A tapered roller wheel bearing needs something to space its rollers and hold them on the inner ring while the outer ring is off. Heights are from the inner ring's back face.

- 23 rollers, evenly spaced, 11 mm long, 5.83 mm across at the lower end and 5.21 mm at the upper. Their axes lean in at 13.9° and meet the bearing's axis 105.22 mm up; large ends are 104.31 mm from that point.
- Inner ring: ribs 48.5 mm in diameter up to 3.8 mm high, and 41.4 mm from 14.6 to 16.8 mm.
- Outer ring: bore 49.5 mm at 15.98 mm high, widening downward at 15.5° a side to 4.04 mm.
- Touch neither ring.
- The inner ring goes in last, from below. The rollers' upper ends must then move out 0.72 mm, and afterwards never that far.
- About 830 rpm in grease, -40 to 120 °C; no wheel load. 500,000 a year.

Between rollers the gap at mid-length is only 0.94 mm, too narrow for a sheet bar with play. The bars therefore go outside the roller axes, in a conical shell of 1 mm DC01 whose outside lies 1.8 mm beyond them. That leaves about 0.8 mm to the outer ring; the inturned flange, bored 43 mm, leaves 0.8 mm to the small rib.

Each pocket is a trapezoid with 0.1 mm of play. Its coined sides enclose 35° and close to a mouth of 5.54 to 4.88 mm, about 0.3 mm less than the roller, so rollers enter only from inside.

Closed, the cage lets a roller lift 0.1/sin 17.5° = 0.33 mm, so the inner ring is locked in. For assembly the small end is made 0.5 mm wider a side, giving about 0.9 mm, then closed in a die at 2.3% strain. Soft steel allows that.

At this volume it is blanked, drawn, pierced, coined and spread in a transfer press, then phosphated.

The part in FreeCAD (millimetres):

```python
"""Cage. In the cone's frame. Until it is closed over the rollers, its small end is spread and its bars stand further apart."""

import FreeCAD as App
import Part
from FreeCAD import Vector
from math import cos, pi, radians, sin, tan

WIDTH, WIDTH_OVER = 15.875, 0.2  # back face to back face with the cup seated
CUP_W = 11.938
CUP_ANGLE = 15.5  # the series' contact angle (e = 0.42), on which its loose cups and cones interchange
CONE_ANGLE = 12.3
CUP_BORE = 49.5  # the raceway at the back face
ROLLERS = 23
ROLLER_L = 11
TILT = (CUP_ANGLE + CONE_ANGLE) / 2
TAPER = (CUP_ANGLE - CONE_ANGLE) / 2
CUP_Z = WIDTH + WIDTH_OVER / 2 - CUP_W  # the seated cup's front face above the cone's back face, in the middle of the width's band
APEX = CUP_Z + CUP_W + CUP_BORE / 2 / tan(radians(CUP_ANGLE))
MIDDLE = (APEX - CUP_Z - CUP_W / 2) / cos(radians(CUP_ANGLE))  # from the apex to the middle of the cup's raceway, and of the rollers
LARGE_END = MIDDLE + ROLLER_L / 2
ROLLER_D = 2 * LARGE_END * tan(radians(TAPER))  # at the large end
SHEET = 1
CAGE_OUT = 1.8  # its outside lies so far beyond the rollers' axes
CAGE_TOP, CAGE_RIM = 17, 2.6  # above the cone's back face
FLANGE_BORE = 43
BEND = 0.5  # inside the flange
WINDOW_ANGLE = 35  # between the two coined bar faces that hold a roller in
COINED = 1.25  # they end so far beyond the roller's axis
POCKET_PLAY = 0.1  # all round a roller
POCKET_CORNER = 0.3


def ray(angle, distance):
    """Radius and height of the point so far along a line from the apex."""
    return Vector(distance * sin(radians(angle)), APEX - distance * cos(radians(angle)), 0)


def level(angle, z, out=0):
    """Radius and height of the point at z on such a line, or on a parallel `out` outside it."""
    return Vector((APEX - z) * tan(radians(angle)) + out / cos(radians(angle)), z, 0)


def roller_radius(z):
    """At z from the large end."""
    return (LARGE_END - z) * tan(radians(TAPER))


PITCH = ray(TILT, LARGE_END)
SEATS = [
    App.Placement(Vector(0, 0, 0), App.Rotation(Vector(0, 0, 1), 360 * k / ROLLERS - 90))
    * App.Placement(Vector(PITCH.x, 0, PITCH.y), App.Rotation(Vector(0, 1, 0), -TILT))
    for k in range(ROLLERS)
]


def dish(inset, spread):
    """All that lies within the cage's outside, or within a skin `inset` under it."""
    shoulder = level(TILT, CAGE_TOP - inset, CAGE_OUT - inset) + Vector(spread * cos(radians(TILT)), spread * sin(radians(TILT)), 0)
    rim = level(TILT, CAGE_RIM, CAGE_OUT - inset)
    cone = Part.makeCone(rim.x, shoulder.x, shoulder.y - CAGE_RIM, Vector(0, 0, CAGE_RIM))
    top_edge = max(cone.Edges, key=lambda edge: edge.CenterOfMass.z)
    return cone.makeFillet(BEND + SHEET - inset, [top_edge])


def bar_edge(spread):
    """The two ends of the line at which a bar's coined face ends, in its roller's frame: outward, across, along."""
    half, ends = radians(WINDOW_ANGLE / 2), []
    for z in (-POCKET_PLAY, ROLLER_L + POCKET_PLAY):
        height = SEATS[0].multVec(Vector(COINED, 0, z)).z
        out = spread * (height - CAGE_RIM) / (CAGE_TOP - CAGE_RIM)
        ends.append(Vector(COINED + out, (roller_radius(z) + POCKET_PLAY) / cos(half) - COINED * tan(half) + pi * out / ROLLERS, z))
    return ends


def corner(before, point, after):
    """Start, middle and end of the arc that rounds a pocket's corner."""
    back = (before - point).normalize()
    ahead = (after - point).normalize()
    half = back.getAngle(ahead) / 2
    inward = (back + ahead).normalize()
    reach = POCKET_CORNER / tan(half)
    return point + back * reach, point + inward * (POCKET_CORNER / sin(half) - POCKET_CORNER), point + ahead * reach


def pocket(spread):
    """A trapezoid window, straight at the outside and coined wider toward the inside."""
    large, small = bar_edge(spread)
    wider = COINED * tan(radians(WINDOW_ANGLE / 2))
    parts = []
    for side in (-1, 1):
        # each half reaches 1 mm past the middle, into the other
        points = [Vector(end.x, side * y, end.z) for end, y in ((large, -1), (large, large.y), (small, small.y), (small, -1))]
        first = corner(*points[:3])
        second = corner(*points[1:])
        outline = Part.Wire([
            Part.makeLine(points[0], first[0]),
            Part.Arc(*first).toShape(),
            Part.makeLine(first[2], second[0]),
            Part.Arc(*second).toShape(),
            Part.makeLine(second[2], points[3]),
            Part.makeLine(points[3], points[0]),
        ])
        face = Part.Face(outline)
        parts.append(face.extrude(Vector(ROLLER_D / 2, 0, 0)))
        parts.append(face.extrude(Vector(-COINED, side * wider, 0)))
    return parts[0].multiFuse(parts[1:]).removeSplitter()


spread = 0

cage = dish(0, spread).cut(dish(SHEET, spread))
cage = cage.cut(Part.makeCylinder(FLANGE_BORE / 2 + spread, 2 * CAGE_TOP))
window = pocket(spread)
windows = []
for seat in SEATS:
    seated = window.copy()
    seated.Placement = seat
    windows.append(seated)
cage = cage.cut(windows)

result = cage
Part.show(result)
```
